- Half of a shell round a burette's valve block. It shuts in two pins and keeps the bottle nut on the head.
- Millimetres from the block's underside (z 0) and axis; this half lies at −x, the outlet at −y.
- Block: 34.8 across up to z 39, then narrower, with a 33 thread from z 41.
- Other half: meets at x 0, with tongues 1 proud and 0.75 thick, z 9 to 21.
- At z 28: outlet shank 10.6 at −y, vent thread 8 at +y, selector cap 16.4 at y −4.
- Pins: 2.5 across, ends at x −8, y −13.4, z 23 and 33.
- Bottle nut: top at z 6, hole 35.4. It lifts the head by this shell, 12 N at most (1.2 kg).
- Room: collar from z 41; union nut 19.3 from the axis.
- Splashes of acid, alkali, ethanol. 2,000 a year.

The outlet and selector stick out of the block, so a closed sleeve could not be slid over them. This half shell closes from the side and is welded to its partner. PP welds well and bears the splashes. The half is injection-moulded, parted at the seam, and draws straight off its core.

- **Wall.** It is 1.55 mm thick, 38 mm outside, and 0.05 mm clear of the block.
- **Nut.** The lower edge at z 8 overlaps the nut's top by 1.3 mm and leaves it 2 mm of play. The lifting force passes through the half holes at the seam into outlet shank and vent.
- **Pins.** A pin that creeps outward meets the wall within 2 mm.
- **Top lip.** It reaches in to 33 mm over the block's shoulder, so the shell cannot slide down.
- **Seam.** Rebates 1.05 mm deep take the other half's tongues and line up the two for ultrasonic welding. They leave 0.05 mm of room round the tongues, because rebates of exactly the tongues' size might not close. Two flat seam faces would weld poorly, so this half has ridges to melt, 0.5 mm high and 0.6 mm wide, 18.6 mm from the axis. The other half's seam faces stay flat. When the ridges touch them, the tongues are already 0.5 mm deep in the rebates.
- **Selector.** A hole of about 17.2 mm clears the cap.

CAD program (FreeCAD, mm):

```python
"""Left cover."""

from math import radians, tan

import FreeCAD as App
import Part
from FreeCAD import Vector

DRAFT = 1
FRONT, BACK = Vector(0, -1, 0), Vector(0, 1, 0)
RIGHT = Vector(1, 0, 0)
BLOCK_D = 34.8
BLOCK_H = 39
SPIGOT_D = 33
PORT_Z = 28
PLUG_Y = -4
SPOT_D = 17
VENT_D = 8
COVER_D, COVER_Z, COVER_TOP, COVER_BEAD = 38, 8, 40.5, 39.4
SHANK_D = 10.5
PLAY = 0.05  # round the other half's tongues
RIDGE_R, RIDGE_W, RIDGE_H = 18.6, 0.6, 0.5  # the seam's ridges, which melt in the weld


def cover_step():  # locates the covers on each other for welding
    width = BLOCK_D + 1.6 + 2 * PLAY
    return Part.makeBox(2, width, PORT_Z - COVER_Z - 8 + 2 * PLAY,
                        Vector(-1 - PLAY, -width / 2, COVER_Z + 1 - PLAY))


def ridge(y, low, high):  # stands on the seam face
    points = [Vector(0, y - RIDGE_W / 2, low), Vector(RIDGE_H, y, low), Vector(0, y + RIDGE_W / 2, low)]
    profile = Part.Face(Part.makePolygon(points + points[:1]))
    return profile.extrude(Vector(0, 0, high - low))


def half_cover():
    r = COVER_D / 2
    inner = BLOCK_D / 2 + 0.05
    outline = [
        (inner, COVER_Z), (r, COVER_Z + 0.2), (r, COVER_TOP - 3), (COVER_BEAD / 2, COVER_TOP - 2.2),
        (COVER_BEAD / 2, COVER_TOP - 0.5), (SPIGOT_D / 2, COVER_TOP),
        # the inside, over the block's shoulder
        (SPIGOT_D / 2, BLOCK_H + 0.2), (inner, BLOCK_H + 0.05),
    ]
    points = [Vector(0, y, z) for y, z in outline]
    profile = Part.Face(Part.makePolygon(points + points[:1]))
    cover = profile.revolve(Vector(0, 0, 0), Vector(0, 0, 1), 180)  # from +y through -x to -y

    for way, d in ((FRONT, SHANK_D), (BACK, VENT_D)):
        cover = cover.cut(Part.makeCylinder(d / 2 + 0.2, COVER_D, Vector(0, 0, PORT_Z), way))
        # ridges under and over the hole, ending short of it
        for low, high in ((COVER_Z + 0.5, PORT_Z - d / 2 - 0.5), (PORT_Z + d / 2 + 0.5, COVER_TOP - 0.8)):
            cover = cover.fuse(ridge(way.y * RIDGE_R, low, high))

    # cored hole for the selector cap, narrowing inward
    spot_r = (SPOT_D + 0.2) / 2
    depth = r + 1 - 8
    spot = Part.makeCone(spot_r, spot_r - depth * tan(radians(DRAFT)), depth,
                         Vector(-(r + 1), PLUG_Y, PORT_Z), RIGHT)
    return cover.cut(spot)


result = half_cover().cut(cover_step()).removeSplitter()
Part.show(result)
```
